This bulkhead stands across the pod of an unmanned aircraft and parts the petrol tank's bay, ahead of it, from the ignition behind. Heights are from the plane where the pod's upper and lower shells meet: at this station the pod is about 180 mm wide inside, its floor lies 148 below and its roof 50 above on the centre line. A deck, closed but for the arming switch's 4 mm lead in a grommet of 7 mm bore, meets the front face with its top at −9, but stops 0.1 short of this frame and of the one ahead, and is glued to neither; looms cross above it, up to 54 from the centre line and between 24 and 33 high. One 5 mm fuel hose passes 18 to the right at −132, in a rubber grommet for a 10 mm hole. The rear legs' block is bonded to the rear face and brings up to 150 N vertically when the feet drag. It must stand petrol; 120 are needed a year.

Petrol, a flat shape and a modest load lead to 4 mm plywood, laser-cut and varnished. The outline follows the pod's shells less a thin bond line, so the frame is glued to both and also holds the section's shape. Only its two upright sides above the joint, about 27 high, stand free, because the upper shell runs on into the wings there.

Below the deck the plate stays closed except for one hole of 10.1 mm, which takes the hose's grommet. Once the gap round the hose is sealed, that keeps liquid and vapour from passing straight to the ignition. The gap of 1.5 mm round the switch's lead in the deck must be sealed as well, and so must the gaps of 0.1 mm at the deck's two ends, or a draught can draw vapour up through them, though it is heavier than air, and on to the ignition by the looms' window.

The looms get a single window, 120 wide, from 9 to 35 above the shells' joint. It lies wholly above the deck, so it opens from the electrics' space and not from the tank's bay. About 15 mm of wood remains over it on the centre line. The window's corners have a radius of 8, and the frame's two upper corners one of 16.

The leg block's 150 N acts in the plane of the plate, where plywood is stiffest, and passes along the edges into the shell.

CAD program (build123d, mm):

```python
"""Tank frame. It parts the fuel from the ignition."""

import math
from build123d import *

COWL_SEAM = -310
BOND = 0.12
OVERRUN = 0.1  # a shell's surface runs this far past its seam
BACK_WALL = 1.45
BELLY_WALL = 1.65
UNDER_FULL = 0.8  # the fullness of the leading edge on the wing's underside
BACK = [(748, 0, -590, 0, 60, 56, 0.22, 1), (722, 27, -586, 26, 60, 55, 0.2, 1), (672, 52, -566, 50, 50, 51, 0.18, 1),
        (595, 72, -520, 69, 40, 47, 0.16, 1), (505, 83, -450, 80, 30, 44, 0.15, 1), (420, 88, -370, 85, 20, 42, 0.15, 1),
        (350, 91, -305, 87, 15, 41, 0.16, 1), (290, 102, -278, 92, 10, 40, 0.2, 0.6), (232, 128, -266, 122, 5, 39, 0.27, 0.1),
        (178, 170, -248, 170, 0, 37, 0.35, 0), (134, 226, -226, 226, -5, 36, 0.43, 0), (106, 295, -213, 295, -9, 35, 0.48, 0),
        (92, 380, -210, 380, -12, 34, 0.5, 0), (82, 465, -210, 465, -14, 33.5, 0.5, 0), (74, 540, -211, 540, -17, 33, 0.5, 0),
        (69, 590, -212, 590, -21, 32.5, 0.5, 0), (64, 640, -213, 640, -25, 32, 0.5, 0)]
BACK_ROWS = [(r[0], -r[1], r[2], -r[3], *r[4:]) for r in BACK[:0:-1]] + BACK
SPINE = len(BACK) - 1
BELLY_HALF, BELLY_DEPTH = 92, 150
BELLY = [(741, 6, 7, 0.56), (722, 27, 24, 0.58), (672, 52, 48, 0.62), (595, 73, 68, 0.72), (540, 79, 75, 0.78), (505, 83, 100, 0.78),
         (465, 85.5, 142, 0.8), (420, 88, BELLY_DEPTH, 0.8), (350, 91, BELLY_DEPTH, 0.8),
         *[(x, BELLY_HALF, BELLY_DEPTH, 0.8) for x in (290, 180, 50, -80, -200, -278)], (-305, 87, BELLY_DEPTH, 0.81), (-370, 85, BELLY_DEPTH, 0.83),
         (-450, 80, BELLY_DEPTH, 0.84), (-520, 69, 142, 0.82), (-566, 50, 112, 0.8), (-586, 26, 70, 0.8)]
PLY = 4
TANK_X = -204
LOOM_WINDOW = (-60, 60, 9, 35)
CUT = Mode.SUBTRACT


def blend(rows, u):
    """The row at u on a cubic B-spline that the rows steer."""
    k = max(0, min(int(u), len(rows) - 2))
    s, b, c = u - k, rows[k], rows[k + 1]
    a = rows[k - 1] if k else [2 * p - q for p, q in zip(b, c)]
    d = rows[k + 2] if k + 2 < len(rows) else [2 * q - p for p, q in zip(b, c)]
    weights = ((1 - s) ** 3, 3 * s ** 3 - 6 * s * s + 4, -3 * s ** 3 + 3 * s * s + 3 * s + 1, s ** 3)
    return [sum(w * v for w, v in zip(weights, column)) / 6 for column in zip(a, b, c, d)]


def cubic(points, t):
    weights = ((1 - t) ** 3, 3 * t * (1 - t) ** 2, 3 * t * t * (1 - t), t ** 3)
    return [sum(w * v for w, v in zip(weights, column)) for column in zip(*points)]


def solve(function, low, high):
    """Where the function passes zero."""
    f_low, f_high = function(low), function(high)
    if f_low * f_high > 0:
        return low if abs(f_low) < abs(f_high) else high
    while abs(f_high) > 1e-5:
        guess = high - f_high * (high - low) / (f_high - f_low)
        value = function(guess)
        low, f_low = (high, f_high) if value * f_high < 0 else (low, f_low / 2)
        high, f_high = guess, value
    return high


def aerofoil(nose, crest, tail, height, v, full=0.5, pod=0, edge=-OVERRUN):
    """x and height on one side of a wing section; pod rounds its tail off."""
    if v < 0.45:
        return cubic([(nose, min(edge, 0)), (nose, full * height), (crest + 0.55 * (nose - crest), height), (crest, height)], v / 0.45)
    run = crest - tail
    return cubic([(crest, height), (crest - (0.36 + 0.2 * pod) * run, height), (tail + 0.33 * (1 - pod) * run, (0.55 + 0.05 * pod) * height), (tail, edge)], (v - 0.45) / 0.55)


def arch(half, height, full, v):
    """y and height on half a round section, with draft at the seam."""
    y, z = cubic([(half, -OVERRUN), (0.98 * half, full * height), (full * half, height), (0, height)], 2 * min(v, 1 - v))
    return (y if v < 0.5 else -y), z


def back(u, v, depth=None):
    x0, y0, x1, y1, crest, height, full, pod = blend(BACK_ROWS, u)
    x, z = aerofoil(x0, crest, x1, depth, v, UNDER_FULL) if depth else aerofoil(x0, crest, x1, height, v, full, pod)
    return Vector(x, y0 + (y1 - y0) * (x0 - x) / (x0 - x1), -z if depth else z)


def belly(u, v):
    x, half, depth, full = blend(BELLY, u)
    y, z = arch(half, depth, full, v)
    return Vector(x, y, -z)


def normal(surface, u, v):
    """The way out of the surface."""
    def across(w):
        return (surface(u + 1e-3, w) - surface(u - 1e-3, w)).cross(surface(u, min(w + 1e-4, 1)) - surface(u, max(w - 1e-4, 0)))
    return across(v).normalized() * math.copysign(1, across(0.5).Z * surface(u, 0.5).Z)


def inside(surface, u, v, inset):
    return surface(u, v) - normal(surface, u, v) * inset if inset else surface(u, v)


def station(rows, x):
    return solve(lambda u: blend(rows, u)[0] - x, 0, len(rows) - 1)


def chord_point(surface, u, x):
    return solve(lambda v: surface(u, v).X - x, 0, 1)


def back_spot(x, y):
    """u and v of the back's point over x, y."""
    u = solve(lambda u: back(u, chord_point(back, u, x)).Y - y, SPINE - 9, SPINE + 9)
    return u, chord_point(back, u, x)


def spline(points):
    return Edge.make_spline(points, parameters=list(range(len(points))))


def closed(*edges):
    """A wire of the edges, with straight lines across the gaps between them."""
    gaps = [(a @ 1, b @ 0) for a, b in zip(edges, (*edges[1:], edges[0]))]
    return Wire([*edges, *(Edge.make_line(p, q) for p, q in gaps if (p - q).length > 1e-5)])


def hoop(surface, u, inset):
    return [(p.Y, p.Z) for p in (inside(surface, u, k / 20, inset) for k in range(21))]


def frame_outline(x, upper_wall, lower_wall):
    """What fits in the pod at x; drawn in the XY plane."""
    lower = hoop(belly, station(BELLY, x), lower_wall + BOND)
    if COWL_SEAM < x < 380:
        spots = [back_spot(x, lower[0][0] * k / 14 * (1.7 - k / 20)) for k in range(15)]
    else:
        edge = solve(lambda u: back(u, x < 0).X - x, SPINE, SPINE + 8) - SPINE
        spots = [(u, chord_point(back, u, x)) for u in (SPINE + edge * k / 24 * (2 - k / 24) for k in range(23))]
    half = [(min(p.Y, lower[0][0]), p.Z) for p in (inside(back, u, v, upper_wall + BOND) for u, v in spots)]
    upper = [(-y, z) for y, z in half[:0:-1]] + half
    return Face(closed(Edge.make_spline(upper), spline(lower)))


def holes(d, points):
    with Locations(*points):
        Circle(d / 2, mode=CUT)


def window(x0, x1, y0, y1, radius, mode=CUT):
    with Locations(((x0 + x1) / 2, (y0 + y1) / 2)):
        RectangleRounded(x1 - x0, y1 - y0, radius, mode=mode) if radius else Rectangle(x1 - x0, y1 - y0, mode=mode)


def plate(sketch, thickness):
    """A flat piece, half of it on each side of z = 0."""
    with BuildPart() as part:
        extrude(sketch.sketch, amount=thickness / 2, both=True)
    return part.part


SUMP_WAY = (-18, -132)
GROMMETS = {"Small grommet": (10, 7), "Large grommet": (16, 12), "Loom grommet": (24, 20)}  # hole, bore
SMALL_HOLE, LARGE_HOLE, LOOM_HOLE = (d + 0.1 for d, _ in GROMMETS.values())


def bulkhead(x):
    with BuildSketch() as sketch:
        add(frame_outline(x, BACK_WALL, BELLY_WALL))
        fillet(sketch.vertices().group_by(Axis.Y)[-1], 16)
        window(*LOOM_WINDOW, 8)
    return sketch.sketch


def across(x):
    """A plate across the aircraft: its x points left, its y up."""
    return Location(Plane.YZ.offset(x))


with BuildSketch() as sketch:
    add(bulkhead(TANK_X - PLY))
    holes(SMALL_HOLE, [SUMP_WAY])

result = plate(sketch, PLY)
```
